In a pellet stove's feed, this part joins a gear motor to the hollow spring that lifts the pellets, and runs in a 12 mm thick nylon bearing of 22.2 mm least bore. From the bearing's inner face, the spring (7.94 mm hard alloy steel wire, 27.1 mm inside) starts 8 mm inward; on the other side a 22 mm set collar sits from 12.3 to 24.3 mm, and the motor's 10 mm shaft, with a flat, reaches in to 35 mm from a mounting face at 51 mm. It turns at 4 rpm among dry pellets, passes 10 N m and takes 800 N of thrust toward the motor at a jam; 2,000 are needed a year.

The spring has to be welded on and hardened afterwards, so the shaft must weld well and stay tough through the furnace. S355 bar does both, turned in one chucking so that hub and journal run true.

The hub is 27 mm across, a sliding fit in the spring, and 40 mm long. The spring overlaps it by 32 mm, which leaves length for the weld. The step down to the 21.9 mm journal takes the thrust: about 185 mm² of shoulder on the nylon, so 800 N gives 4.3 MPa.

The journal is 46 mm long, passes the bearing and collar, and ends 5 mm short of the motor's face. A 10.1 mm socket, 13 mm deep, takes 11 mm of the motor's shaft. An M6 set screw 6 mm from the end bears on the flat; the 5.9 mm wall gives it nearly six threads.

The model, in FreeCAD:

```python
"""Auger shaft. Its shoulder is at z = 0; the motor's shaft goes into the far end."""

import FreeCAD as App
import Part
from FreeCAD import Vector

HUB_D, HUB_L, JOURNAL, JOURNAL_PLAY, JOURNAL_L, SOCKET = 27, 40, 22, 0.1, 46, (10.1, 13)

hub = Part.makeCylinder(HUB_D / 2, HUB_L, Vector(0, 0, -HUB_L))
journal = Part.makeCylinder((JOURNAL - JOURNAL_PLAY) / 2, JOURNAL_L)
shaft = hub.fuse(journal).removeSplitter()

end_edges = [
    e
    for e in shaft.Edges
    if abs(e.CenterOfMass.z + HUB_L) < 1e-4 or abs(e.CenterOfMass.z - JOURNAL_L) < 1e-4
]
shaft = shaft.makeChamfer(1, end_edges)

shaft = shaft.cut(
    Part.makeCylinder(SOCKET[0] / 2, SOCKET[1], Vector(0, 0, JOURNAL_L - SOCKET[1]))
)
shaft = shaft.cut(
    Part.makeCylinder(
        6 / 2, JOURNAL / 2 - 2, Vector(0, -JOURNAL / 2, JOURNAL_L - 6), Vector(0, 1, 0)
    )
)

result = shaft
Part.show(result)
```
